Spray, grass and small stones come at the open front end of a drive housing, which hangs under an outdoor robot, and this part closes that end. The housing is a channel folded from 3 mm aluminium sheet 5052: 104 mm wide between its walls, 89.5 mm from the inside of its floor to its top edges, with inside bends of 4 mm radius at the floor. At the top its walls fold outward into flanges with the same inside radius, so their inner faces curve away over the last 7 mm, in an arc of 7 mm radius. The part carries none of the wheel's load. The closed housing is painted as one piece, and each robot has two, so four are needed a year.

With no wheel load to carry, this is a flat closing plate, and its outline is the channel's inside. Sheet of the channel's own alloy, 5052-H32, can be welded to it and coated with it. At 2 mm it is thinner than the channel, yet thick enough to weld to 3 mm walls and to take a stone.

The plate is 103.8 mm wide between the walls, which leaves 0.1 mm at each. That is enough to slip it in by hand and small enough for the weld to bridge. It is 89.5 mm high, so it stands on the floor and ends level with the channel's top edges. Its lower corners have the same 4 mm radius as the bends; square corners would ride up on them and hold the plate off the floor.

The upper corners follow the bends of the flanges. If the sides ran straight up, the gap would grow there from 0.1 mm to 7.1 mm at the top: too wide for the weld, and open to spray and grit. So each side runs outward over its last 7 mm in a hollow arc of 7.1 mm radius about the bend's centre, which keeps the gap at 0.1 mm and makes the top edge 115.6 mm wide. Each arc leaves a thin tip at the top, which melts into the weld. The bead is dressed level with the flanges there, so that they still lie flat under the robot.

The laser cuts it complete. There are no holes or folds.

The model, in build123d:

```python
"""Box front."""

from build123d import *

SHEET = 2
TYRE_D = 215
AXLE_Z = TYRE_D / 2
FRAME_Z = AXLE_Z + 30  # underside
BOX_T, BOX_R = 3, 4
BOX_IN, BOX_OUT = 32, 142  # from the centre line to the outer faces of the two walls
BOX_HALF = (BOX_OUT - BOX_IN) / 2
BOX_FLOOR = 45
BOX_PLAY = 0.1


def box_inside():
    """The room between the box's walls, from its floor to its flanges, whose bends it follows."""
    half, height = BOX_HALF - BOX_T - BOX_PLAY, FRAME_Z - BOX_FLOOR - BOX_T
    bend = BOX_R + BOX_T  # radius of the inner face, where a wall folds out into its flange
    top = BOX_HALF + BOX_R - ((bend + BOX_PLAY) ** 2 - bend ** 2) ** 0.5  # half the top edge
    with BuildSketch() as sketch:
        with BuildLine():
            Polyline((-half, height - bend), (-half, 0), (half, 0), (half, height - bend))
            TangentArc((half, height - bend), (top, height), tangent=(0, 1))
            Line((top, height), (-top, height))
            TangentArc((-half, height - bend), (-top, height), tangent=(0, 1))
        make_face()
        fillet(sketch.vertices().group_by(Axis.Y)[0], BOX_R)
    return Plane.YZ * sketch.sketch


with BuildPart() as front:
    extrude(box_inside(), SHEET, dir=(1, 0, 0))

result = front.part
```
